- Upper cover of a round floor robot; 50,000 a year. Datum: floor under its centre; nose −x, z up; angles from the tail.
- Chassis: skirt radius 165, z 21; 2.9 screws from below, seats z 60, at (−116,±57), (−55,±74), (30,±149), (72,±118), (92,±121).
- Oval panel 276×182 on z 72.5; pegs (−70,±60), (95,±60).
- Turret at (61,0): ring 71.6 across, foot z 69.5, screws on radius 33.4 at 30°, 120°, 210°, 300°; lidar lugs on radius 43, z 64, at 80°, 155°, 275°, 350°.
- Key pad 37×22 with a flange 42×27, at x −93, seat z 71.5; board top z 66.6, screws ±26.
- Infrared boards at 135°, 180°, 225°, screws radius 130, ±10, seat z 56.8.
- Bumper's ends at x −2; it travels 4 back and 2.5 to each side.
- Container from x 43 to the tail, behind x 107 with its top at z 64.7; lid z 58, from x 44 to 136; latch x 155.6.
- Exhaust's mouth right, 64°, z 30 to 58; loudspeaker's left, −67°, z 27 to 45; reset key (41,148), z 56.5.
- Lifted by its rim: 30 N.

One ABS moulding carries all of this, because turret, keys and infrared boards must lift off together with the cover. The skin is 2.5 thick. The deck is dished to z 70 inside a crest at 76.5, which stiffens the rim that the hand lifts; a low island at 72.5 takes the panel.

Screw bosses hang from the ceiling, 6 across for the 2.9 screws. Those under the crest, at (30,±149), (92,±121) and the reset key, are bored to z 74, level with the skin's inside: core pins that ended at z 68.3 would leave over 5 of solid plastic below the skin, and the crest would show sink marks. Two ribs reach down to z 58.2, just over the container's lid, and hold it against its seals. A short wall behind x 155.5 catches the latch.

Ahead of x 6 the outer wall stops, to leave the bumper its travel. A frame of radius 151 hangs at the nose instead, with a notch 26 wide for each infrared board.

The grilles have holes of 1.2 to 2.2, smaller towards the edge. All run straight across the robot, not square to the curved wall, so one slide on each side forms them. Edges where the mould's halves shut, at the bumper's ends, lean 3.5 degrees.

The model, in FreeCAD:

```python
"""Top shell."""

import math
import FreeCAD as App
import Part
from FreeCAD import Vector

SHELL = 2.5
WALL = 2.0
THIN = 1.6
DRAFT, CORE_DRAFT = 1.0, 0.6
PILOT = 2.3
BOSS = 6.0
SMALL_PILOT, SMALL_CLEAR, SMALL_BOSS = 1.75, 2.4, 4.6  # for thread-forming screws 2.2
GATE_POCKET = (6.0, 0.6)  # width and depth of a pocket for the stub of a neighbour's gate
SHUT_OFF = 3.5  # the lean of an edge along which the mould's halves shut
SIDES = (-1, 1)  # left, right
BODY_R, LEAN = 165.0, 0.03
SKIRT_Z = 21.0
EAVE_Z, CREST_Z, CREST_R, DISH_R, DECK_Z = 66.5, 76.5, 151.5, 126.0, 70.0
DECK_R = 139.0
LEDGE_R = 151.0
DECK_HEM_Z = 66.0
APRON_X = -80.0
APRON_Z = 27.5
BODY_X, CHEEK_X, CHEEK_Y = 6.0, -14.0, 152.5
ISLAND = (133.0, 86.0, 3.0)
ISLAND_Z = 72.5
PANEL_PEGS = [(x, s * 60.0) for x in (-70.0, 95.0) for s in SIDES]
TOWERS = [(x, s * y) for x, y in ((-116, 57), (-55, 74), (30, 149), (72, 118), (92, 121)) for s in SIDES]
TOWER_Z = 60.0
KEY_X = -93.0
KEY = (18.5, 11.0, 3.0)
KEY_PITCH = 16.6
KEY_SEAT_Z = 71.5
GRILLE_ANGLE, GRILLE_Z, GRILLE, GRILLE_DEPTH = 66.8, 42.5, (80.0, 31.5), 0.6
GRILLE_STEP, GRILLE_RISE, GRILLE_COLUMNS, GRILLE_ROWS, GRILLE_HOLES = 0.91, 2.7, 14, 5, (1.2, 1.7, 2.2)
RESET_AT, RESET_BOSS = (40.0, 56.5), (41.0, 147.8)
LIDAR_X = 61.0
RING_IN = 31.1
RING_OUT = 35.8
RING_LOW = 69.5
RING_SCREW_R = 33.4
LIDAR_TURN, LIDAR_Z, LIDAR_LUG_R, LIDAR_LUG_ANGLES = 215.0, 64.0, 43.0, (60, 135, 225, 300)
EYE_ANGLES, EYE_R, EYE_Z, EYE_HOLES = (135, 180, 225), 134.0, 54.0, ((-4.0, -10.0), (-4.0, 10.0))
SHROUD_T = 1.2
BIN_X = 42.6
WING_X = 106.9
FASCIA_Z = 64.7
BIN_PLAY = 0.4
LID_Z = 56.4
LATCH_W = 27.0
LATCH_X = (153.2, 155.6)
BOARD_T = 1.6
KEY_BOARD_Z = 65.0
KEY_HOLES = ((-26.0, 0.0), (26.0, 0.0))
ORIGIN, UP = Vector(0, 0, 0), Vector(0, 0, 1)


def polar(r, angle, x=0.0, y=0.0):
    return x + r * math.cos(math.radians(angle)), y + r * math.sin(math.radians(angle))


def slope(height, draft=DRAFT):
    return abs(height) * math.tan(math.radians(draft))


def radius_at(z):
    """The radius of the body's side, which leans in."""
    return BODY_R - (z - SKIRT_Z) * LEAN


def moved(spots, x, y, angle=0.0):
    c, s = polar(1, angle)
    return [(x + c * u - s * v, y + s * u + c * v) for u, v in spots]


def rect(x0, x1, y0, y1):
    return [(x0, y0), (x1, y0), (x1, y1), (x0, y1)]


def narrowed(points, inset):
    """The corners of a convex outline whose sides all move in."""
    following = [*points[1:], points[0]]
    area = sum(a[0] * b[1] - a[1] * b[0] for a, b in zip(points, following))
    inset = inset if area > 0 else -inset
    corners = []
    for a, b, c in zip([points[-1], *points[:-1]], points, following):
        u = Vector(b[0] - a[0], b[1] - a[1], 0).normalize()
        v = Vector(c[0] - b[0], c[1] - b[1], 0).normalize()
        shift = inset / (1 + u.dot(v))
        corners.append((b[0] - (u.y + v.y) * shift, b[1] + (u.x + v.x) * shift))
    return corners


def prism(points, z0, z1, draft=DRAFT):
    """An outline drawn at z0 and extruded to z1, narrowing by the draft."""
    ends = [(points, z0), (narrowed(points, slope(z1 - z0, draft)), z1)]
    wires = [Part.makePolygon([Vector(x, y, z) for x, y in [*corners, corners[0]]]) for corners, z in ends]
    return Part.makeLoft(wires, True, True)


def disc(d, z0, z1, spot=(0, 0)):
    return Part.makeCylinder(d / 2, z1 - z0, Vector(spot[0], spot[1], z0))


def oval(size, z0, z1, grow=0.0, x=0.0):
    """A superellipse of half length, half width and fullness."""
    a, b, n = size[0] + grow, size[1] + grow, size[2]
    ways = [polar(1, 7.5 * k) for k in range(48)]
    reach = [(abs(c) ** n + abs(s) ** n) ** (-1 / n) for c, s in ways]
    curve = Part.BSplineCurve()
    curve.interpolate(Points=[Vector(x + a * c * r, b * s * r, z0) for (c, s), r in zip(ways, reach)], PeriodicFlag=True)
    return Part.Face(Part.Wire([curve.toShape()])).extrude(Vector(0, 0, z1 - z0))


def post(spot, z0, z1, d):
    """A round boss whose tip, at z1, is d across."""
    return Part.makeCone(d / 2, d / 2 + slope(z1 - z0, CORE_DRAFT), z0 - z1, Vector(spot[0], spot[1], z1))


def pin(spot, z0, z1, d):
    """The room of a core pin whose root, at z0, is d across."""
    return Part.makeCone(d / 2, d / 2 - slope(z1 - z0, CORE_DRAFT), z1 - z0, Vector(spot[0], spot[1], z0))


def level_edges(body, z):
    return [e for e in body.Edges if all(abs(v.Z - z) < 0.01 for v in e.Vertexes)]


def hung(body, r, z):
    """A wall or a boss that hangs from z, with a radius at its root."""
    slab = Part.makeBox(800, 800, 1, Vector(-400, -400, z))
    whole = body.fuse(slab)
    roots = [e for e in level_edges(whole, z) if math.hypot(e.CenterOfMass.x, e.CenterOfMass.y) < 300]
    return whole.makeFillet(r, roots).cut(slab)


RING_SCREWS = [polar(RING_SCREW_R, a) for a in range(30, 360, 90)]
LIDAR_LUGS = [polar(LIDAR_LUG_R, a) for a in LIDAR_LUG_ANGLES]
LIDAR_SCREWS = moved(LIDAR_LUGS, LIDAR_X, 0, LIDAR_TURN)
EYE_SCREWS = [spot for a in EYE_ANGLES for spot in moved(EYE_HOLES, *polar(EYE_R, a), a)]
KEY_SCREWS = moved(KEY_HOLES, KEY_X, 0)


def skin(inset=0.0):
    """The body as one turned solid: leaning side, rounded rim, crest and dished deck."""
    low = SKIRT_Z - inset
    dish = Vector(DISH_R, 0, DECK_Z - inset)
    eave = Vector(radius_at(EAVE_Z) - inset, 0, EAVE_Z)
    rim_end = Vector(CREST_R + 4 - 0.24 * inset, 0, CREST_Z - 0.3 - 0.97 * inset)
    crest_end = Vector(CREST_R + 0.3 * inset, 0, CREST_Z - inset)
    side = Part.makePolygon([dish, Vector(0, 0, DECK_Z - inset), Vector(0, 0, low), Vector(radius_at(low) - inset, 0, low), eave])
    rim = Part.Arc(eave, Vector(161.2 - 0.77 * inset, 0, 72.7 - 0.64 * inset), rim_end).toShape()
    crest = Part.LineSegment(rim_end, crest_end).toShape()
    bowl = Part.Arc(crest_end, Vector(DECK_R + 0.24 * inset, 0, DECK_Z + 1.6 - 0.97 * inset), dish).toShape()
    return Part.Face(Part.Wire([*side.Edges, rim, crest, bowl])).revolve(ORIGIN, UP, 360)


def shell_plan(inset):
    """Rear half, deck and the cheeks that reach under the bumper's ends."""
    rear = prism(rect(BODY_X + inset, 170, -170, 170), SKIRT_Z - inset, 80, CORE_DRAFT)
    cheeks = prism(rect(CHEEK_X - 3 * inset, 20, inset - CHEEK_Y, CHEEK_Y - inset), SKIRT_Z - inset, DECK_HEM_Z + WALL - inset, CORE_DRAFT)
    corner = [(-4 + inset, 137 - 0.7 * inset), (8 + 1.5 * inset, 154.5 - 0.7 * inset), (20, 150)]
    low = DECK_HEM_Z - inset
    deck = Part.makeCone(DECK_R - inset, DECK_R - inset - slope(80 - low), 80 - low, Vector(0, 0, low))
    corners = prism([*corner, *[(x, -y) for x, y in corner[::-1]]], low, 80)
    return rear.fuse([cheeks, deck, corners]).removeSplitter()


def on_side(along, z):
    """Where a point of the grille, measured along the side from its middle, lies in x and z."""
    return polar(radius_at(z), GRILLE_ANGLE + math.degrees(along / BODY_R))[0], z


def grille_field(side):
    r, half = GRILLE[1] / 2, (GRILLE[0] - GRILLE[1]) / 2
    ends, curves = [], []
    for middle, turn in ((half, 0), (-half, 180)):
        spots = [on_side(*polar(r, a + turn, middle, GRILLE_Z)) for a in range(-90, 91, 15)]
        ends.append([Vector(x, side * 120, z) for x, z in spots])
        curve = Part.BSplineCurve()
        curve.interpolate(ends[-1])
        curves.append(curve.toShape())
    top = Part.LineSegment(ends[0][-1], ends[1][0]).toShape()
    bottom = Part.LineSegment(ends[1][-1], ends[0][0]).toShape()
    return Part.Face(Part.Wire([curves[0], top, curves[1], bottom])).extrude(Vector(0, side * 50, 0))


def grille_holes(side):
    """Staggered rows of holes that shrink towards the edge; on the right the reset hole takes the place of one."""
    found = []
    for row in range(-GRILLE_ROWS, GRILLE_ROWS + 1):
        last = GRILLE_COLUMNS + 1 - abs(row) if row else GRILLE_COLUMNS - 1
        for column in range(-last, last + 1, 2):
            depth = min(GRILLE_ROWS - abs(row), (last - abs(column) + 1 - (abs(row) > 0)) // 2 + (abs(row) % 2 == 0), 2)
            d, (x, z) = GRILLE_HOLES[depth], on_side(math.radians(column * GRILLE_STEP) * BODY_R, GRILLE_Z + row * GRILLE_RISE)
            if (side, row, column) == (1, GRILLE_ROWS, last):
                d, (x, z) = GRILLE_HOLES[2], RESET_AT
            found.append(Part.makeCylinder(d / 2, 40, Vector(x, side * 125, z), Vector(0, side, 0)))
    return found


def shell_openings():
    """Room for the container behind, and for the bumper under the ledge, where the cheeks' hidden edges lean."""
    cheek = CHEEK_X + 0.6 + slope(DECK_HEM_Z - SKIRT_Z + 1, SHUT_OFF)
    return [prism(rect(WING_X - BIN_PLAY, 300, -140, 140), SKIRT_Z - 1, FASCIA_Z + 0.3, CORE_DRAFT),
            prism(rect(-300, cheek, -300, 300), SKIRT_Z - 1, DECK_HEM_Z, SHUT_OFF)]


def gate_pockets(r0, r1):
    """The turret fits four ways round, so each way has its pocket."""
    width, depth = GATE_POCKET
    pocket = Part.makeBox(r1 - r0, width, depth, Vector(r0, -width / 2, RING_LOW - depth))
    return [pocket.rotated(ORIGIN, UP, a).translated(Vector(LIDAR_X, 0, 0)) for a in range(0, 360, 90)]


def key_opening(x):
    box = Part.makeBox(8.4, 8.4, ISLAND_Z - DECK_HEM_Z, Vector(x - 4.2, -4.2, DECK_HEM_Z))
    return box.makeFillet(1, [e for e in box.Edges if abs(e.Vertexes[0].Z - e.Vertexes[-1].Z) > 1])


crest = [spot for spot in [*TOWERS, RESET_BOSS] if math.hypot(*spot) > CREST_R - 1]
seats = [(TOWERS, TOWER_Z, BOSS, PILOT), (LIDAR_SCREWS, LIDAR_Z, BOSS, PILOT), (KEY_SCREWS, KEY_BOARD_Z + BOARD_T, SMALL_BOSS, SMALL_PILOT),
         (EYE_SCREWS, EYE_Z + BOARD_T + SHROUD_T, SMALL_BOSS, SMALL_PILOT), ([RESET_BOSS], TOWER_Z, SMALL_BOSS, SMALL_PILOT)]  # places, foot, size and pilot


def post_root(spot):
    """The height inside the skin from which a boss hangs; under the island it reaches past the ceiling."""
    if spot in crest:
        return CREST_Z - WALL
    return DECK_Z + 0.1 if abs(spot[1]) < 80 else DECK_Z


shell = skin().common(shell_plan(0))
ledge = Part.makeCone(LEDGE_R, LEDGE_R - slope(WALL), WALL, Vector(0, 0, DECK_HEM_Z))
shell = shell.fuse(oval(ISLAND, DECK_Z - 1, ISLAND_Z)).removeSplitter()
shell = shell.fuse(ledge).removeSplitter()
shell = shell.cut(skin(SHELL).common(shell_plan(SHELL)))
room = oval(ISLAND, DECK_Z - 3, DECK_Z, -SHELL)
shell = shell.cut(room.makeFillet(SHELL / 2, level_edges(room, DECK_Z)))
shell = shell.cut(shell_openings())

# Front frame behind the bumper, with a notch for each infrared board
section = [(LEDGE_R, DECK_HEM_Z), (LEDGE_R - 0.4, APRON_Z), (LEDGE_R - 2, APRON_Z), (LEDGE_R - 2.4, DECK_HEM_Z)]
apron = Part.Face(Part.makePolygon([Vector(r, 0, z) for r, z in [*section, section[0]]])).revolve(ORIGIN, UP, 360)
notch = prism(rect(EYE_R, BODY_R, -13, 13), APRON_Z, DECK_HEM_Z + 1, CORE_DRAFT)
apron = hung(apron, WALL / 2, DECK_HEM_Z).common(disc(2 * LEDGE_R, APRON_Z, DECK_HEM_Z))
apron = apron.common(prism(rect(-BODY_R, APRON_X, -BODY_R, BODY_R), DECK_HEM_Z, APRON_Z, CORE_DRAFT))
apron = apron.cut([notch.rotated(ORIGIN, UP, a) for a in EYE_ANGLES])
shell = shell.fuse(apron)

# Ribs that press the container's lid on its seals, with a lead-in, and the catch for its latch
lid_top = LID_Z + THIN + 0.2
ramp = [Vector(106, -60, lid_top), Vector(118, -60, lid_top), Vector(118, -60, lid_top + 3)]
lead_in = Part.Face(Part.makePolygon([*ramp, ramp[0]])).extrude(Vector(0, 120, 0))
runners = [prism(rect(BIN_X + 6, 116, s * 49 - 0.8, s * 49 + 0.8), DECK_Z, lid_top, CORE_DRAFT) for s in SIDES]
catch = prism(rect(LATCH_X[1] - 0.15, LATCH_X[1] + 2.1, -LATCH_W / 2, LATCH_W / 2), CREST_Z - 2.2, FASCIA_Z + 0.1, CORE_DRAFT)
shell = shell.fuse([*(hung(runner, THIN / 2, DECK_Z).cut(lead_in) for runner in runners), catch])

# Seat of the turret, screw bosses and the seat of the key pad
shell = shell.fuse(hung(disc(2 * RING_OUT + 4.4, RING_LOW - THIN, DECK_Z, (LIDAR_X, 0)), SHELL / 2, DECK_Z))
shell = shell.fuse([post(spot, post_root(spot), foot, d) for spots, foot, d, _ in seats for spot in spots])
shell = shell.cut([disc(2 * RING_OUT + 0.4, RING_LOW, ISLAND_Z, (LIDAR_X, 0)), oval(KEY, KEY_SEAT_Z, ISLAND_Z, 2.8, KEY_X)])
shell = shell.cut([disc(2 * RING_IN - 0.6, DECK_HEM_Z, ISLAND_Z, (LIDAR_X, 0)),
                   *(disc(SMALL_CLEAR, DECK_HEM_Z, ISLAND_Z, spot) for spot in moved(RING_SCREWS, LIDAR_X, 0)),
                   *(key_opening(KEY_X + s * KEY_PITCH / 2) for s in SIDES),
                   *(disc(3.2, DECK_HEM_Z, ISLAND_Z, spot) for spot in PANEL_PEGS)])
shell = shell.cut(gate_pockets(RING_OUT - 2.6, RING_OUT))
shell = shell.cut([pin(spot, foot, CREST_Z - SHELL if spot in crest else ISLAND_Z if foot > TOWER_Z else DECK_Z - 1.7, pilot)
                   for spots, foot, _, pilot in seats for spot in spots])  # under the crest up to the skin, against sink marks
grille_floor = skin(GRILLE_DEPTH)
shell = shell.cut([grille_field(s).cut(grille_floor) for s in SIDES])
shell = shell.cut([hole for s in SIDES for hole in grille_holes(s)])  # holes run straight across the robot

result = shell
Part.show(result)
```
